- One side of the arm that hangs a camera gimbal's roll motor from its pan motor. A mirror-image half meets it on the plane y = 0; this one lies at y < 0.
- Datum: where the upright pan axis (z) crosses the roll axis (x, forward).
- Pan motor: output face at z = 98 mm, facing down, four M3 threads on a 20 mm circle at 45° to x; 8 mm hollow shaft with cables.
- Roll motor: rear face at x = -69 mm, four M3 on a 36 mm circle at 45° to z. Its plug is 10 mm above the axis, its hollow shaft on it.
- Cables run from one motor to the other and need shelter. Printed shrouds with caps, glued round both ends of the arm, cover them at the motors.
- Room: x no less than -81 mm, 40 mm wide for both halves; under the pan motor no lower than z = 84 mm.
- Load: 1.8 kg hung ahead of the roll motor, 53 N at 3 g. Sag blurs pictures.
- 50 a year of this hand.

Stiffness for little weight decides here. About 53 N on a 90 mm lever is 4.8 N m. That makes some 13 MPa in the closed box and less than 100 MPa where it opens behind the roll motor's pad, so strength is no concern.

- The two halves form a closed box, 35 x 10 mm, with walls of 1.4 and 1.2 mm. It keeps 65% of a solid bar's bending stiffness with a third of the metal, and a closed box also resists twist. Its hollow carries the cables.
- Splitting it lengthways lets each half be milled from plate with its inside open to the cutter.
- At the motors the wall thickens to 5 mm pads. Each half takes two screws at each motor, so both halves are tied at both ends. The box is open behind the pads for the screwdriver.
- Slots in the pads pass the cables to shafts and plug. The corner bends generously, with 48 mm radii.
- Two 3 mm pins line up the halves, which are then bonded.

The part in build123d (millimetres):

```python
"""Pan arm. One half of the box, at y < 0. The halves are pinned and bonded along their seam, and each is screwed to both motors."""

import math
from build123d import *

CUT = Mode.SUBTRACT
M3_CLEAR = 3.4
PIN_PLAY = 0.1  # round a bonded pin, on the diameter
ARM_Z = 280
ARM_ANGLES = (315, 225, 135, 45)
ARM_PIN_D = 3
BELLY_Z = -52
HATCH_PAD = 2
GIMBAL_Z = 90
PLATE_T = 2
DAMPER = 12
SERVO_H = 22
SERVO_FIXED_PCD = 36
SERVO_OUT_PCD = 20
PAYLOAD_Z = ARM_Z + BELLY_Z - HATCH_PAD - PLATE_T - GIMBAL_Z
PAN_Z = PAYLOAD_Z - DAMPER - PLATE_T
PAN_FACE = PAN_Z - SERVO_H
BULKHEAD = 3
ROLL_BACK = -81
ROLL_ROOM = 9
ROLL_X = ROLL_BACK + ROLL_ROOM + BULKHEAD
SPINE_W, SPINE_T, SPINE_BEND, SPINE_EDGE = 35, 10, 48, 2
SPINE_WALL, SPINE_SIDE, SPINE_PAD, SPINE_ROOT, SPINE_CUTTER = 1.4, 1.2, 5, 3, 5
ROLL_PAD, ROLL_WAY, PAN_PAD, PAN_WAY, SPINE_WAY = (-18, 16), (-5.5, 13.5), (16, -10.5), (-4.5, 4.5), 8.4  # from and to, along z and x; the cable ways' width
SPINE_PINS, SPINE_PIN_L = [(ROLL_X - SPINE_PAD / 2, -12), (11.5, PAN_FACE - SPINE_PAD / 2)], 10


def polar(r, angle):
    return r * math.cos(math.radians(angle)), r * math.sin(math.radians(angle))


def rod(d, z0, z1, mode=Mode.ADD):
    """A round bar, or a hole, along z at the current places."""
    with Locations((0, 0, (z0 + z1) / 2)):
        Cylinder(d / 2, abs(z1 - z0), mode=mode)


def block(x0, x1, y0, y1, z0, z1, mode=Mode.ADD):
    with Locations(((x0 + x1) / 2, (y0 + y1) / 2, (z0 + z1) / 2)):
        Box(abs(x1 - x0), abs(y1 - y0), abs(z1 - z0), mode=mode)


def shape(points, plane=Plane.XY):
    """A face through corners (x, y), or (x, y, radius) where it is rounded."""
    face = Face(Wire.make_polygon([(p[0], p[1], 0) for p in points]))
    for x, y, r in (p for p in points if len(p) == 3):
        face = face.fillet_2d(r, [face.vertices().sort_by_distance((x, y, 0))[0]])
    return plane * (face if face.normal_at().Z > 0 else -face)


def along_x(x=0, y=0, z=0):
    """A place whose z runs along +x."""
    return Location((x, y, z), (0, 90, 0))


def along_y(x=0, y=0, z=0, way=1):
    """A place whose z runs along +y, or -y."""
    return Location((x, y, z), (-90 * way, 0, 0))


SERVO_FIXED = [Pos(*polar(SERVO_FIXED_PCD / 2, angle)) for angle in ARM_ANGLES]
SERVO_OUT = [Pos(*polar(SERVO_OUT_PCD / 2, angle)) for angle in ARM_ANGLES]


def spine_outline():
    """The pan arm seen from the side, as corners (x, z)."""
    back, under, corner = ROLL_X - SPINE_T, PAN_FACE - SPINE_T, SPINE_EDGE + 0.5
    return [(back, ROLL_PAD[0], corner), (back, PAN_FACE, SPINE_BEND), (PAN_PAD[0], PAN_FACE, corner),
            (PAN_PAD[0], under, corner), (ROLL_X, under, SPINE_BEND), (ROLL_X, ROLL_PAD[0], corner)]


def spine_flanks():
    """The two sides of its hollow, each from the roll end to the pan end: along the roll pad and the inner wall, and along the outer wall and the pan pad."""
    back, under, past, ramp, bend = ROLL_X - SPINE_T, PAN_FACE - SPINE_T, SPINE_CUTTER, 5, SPINE_CUTTER / 2 + 0.5
    low, high = ROLL_PAD[1], PAN_PAD[1]
    inner = [(ROLL_X - SPINE_PAD, ROLL_PAD[0] - past), (ROLL_X - SPINE_PAD, low), (ROLL_X - SPINE_ROOT, low + ramp, bend), (ROLL_X - SPINE_ROOT, low + 2 * ramp),
             (ROLL_X - SPINE_WALL, low + 3 * ramp, bend), (ROLL_X - SPINE_WALL, under + SPINE_WALL, SPINE_BEND + SPINE_WALL), (high - ramp, under + SPINE_WALL), (high - ramp, under - past)]
    outer = [(back - past, low + ramp), (back + SPINE_WALL, low + ramp), (back + SPINE_WALL, PAN_FACE - SPINE_WALL, SPINE_BEND - SPINE_WALL), (high - 3 * ramp, PAN_FACE - SPINE_WALL, bend),
             (high - 2 * ramp, PAN_FACE - SPINE_ROOT), (high - ramp, PAN_FACE - SPINE_ROOT, bend), (high, PAN_FACE - SPINE_PAD), (PAN_PAD[0] + past, PAN_FACE - SPINE_PAD)]
    return inner, outer


side = -1

(inner, outer), half, way = spine_flanks(), SPINE_W / 2, (0, side, 0)
hollow = [*inner, (outer[-1][0], inner[-1][1]), *outer[::-1], (outer[0][0], inner[0][1])]
with BuildPart() as arm:
    extrude(shape(spine_outline(), Plane.XZ), half, dir=way)
    fillet(arm.edges().group_by(Axis.Y)[-(side > 0)], SPINE_EDGE)
    extrude(shape(hollow, Plane.XZ), half - SPINE_SIDE, dir=way, mode=CUT)
    block(ROLL_X - SPINE_PAD, ROLL_X, -SPINE_WAY / 2, SPINE_WAY / 2, *ROLL_WAY, CUT)
    block(*PAN_WAY, -SPINE_WAY / 2, SPINE_WAY / 2, PAN_FACE - SPINE_PAD, PAN_FACE, CUT)
    for place, holes in ((along_x(ROLL_X), SERVO_FIXED), (Pos(0, 0, PAN_FACE), SERVO_OUT)):
        with Locations(place), Locations(*holes):
            rod(M3_CLEAR, -SPINE_PAD, 0, CUT)
    with Locations(*[along_y(x, 0, z, side) for x, z in SPINE_PINS]):
        rod(ARM_PIN_D + PIN_PLAY, 0, SPINE_PIN_L / 2 + 0.5, CUT)

result = arm.part
```
